The chest of a reception robot has a long dark window with a depth camera behind it. This part is that window.

Positions are from the middle of its pocket, plus toward the robot's left.
- Pocket in the shell: 188 x 40 mm, corner radius 18 mm, flat floor.
- Opening in that floor: 130 x 22 mm, centred.
- Three lens barrels stand 1.4 mm proud of the floor, all at mid-height: 9.4 mm across at −48 and +7, 6.4 mm across at +32.
- Nothing may cover the lenses, and wiping fingers should not touch them.
- The rest of the camera must stay hidden.
- Indoor use, cleaned with a damp cloth. 1,000 a year.

Since the lenses need free openings, the sheet itself needn't pass light. Black acrylic gives a glossy face that hides the camera, and a laser cuts it from flat sheet with no tool.

The outline is 187.4 x 39.4 mm with 17.7 mm corners, which leaves 0.3 mm all round in the pocket. Three holes of 11, 11 and 8 mm clear the lens barrels by 0.8 mm on the radius, enough for the camera to sit slightly off centre.

At 2 mm thick, the sheet would stand 0.6 mm above the lenses. That is too little to keep wiping fingers off them: a fingertip of 8 mm radius dips 2.2 mm into an 11 mm hole and 1.1 mm into the 8 mm one. So the sheet is 5 mm thick, which sets the lenses 3.6 mm deep. The pocket is deep enough for that, and the middle of the smallest lens still sees 48° to every side. Round the shell's opening a flat border remains, about 9 mm high above and below and 29 mm long at the ends. Double-sided tape holds the window there, so it needs no screw holes.

The model, in CadQuery:

```python
"""Camera window."""

import cadquery as cq

SLOT_W = 188
SLOT_H = 40
LENSES = [(-48, 11), (7, 11), (32, 8)]  # place along the sheet's x axis, diameter of the hole
PANE = 5  # acrylic sheet, thick enough to keep wiping fingers off the lenses

piece = (
    cq.Workplane("XY")
    .box(SLOT_W - 0.6, SLOT_H - 0.6, PANE, centered=(True, True, False))
    .edges("|Z")
    .fillet(SLOT_H / 2 - 2.3)
)
for x, diameter in LENSES:
    piece = piece.faces(">Z").workplane(origin=(x, 0, PANE)).hole(diameter)

result = piece
```
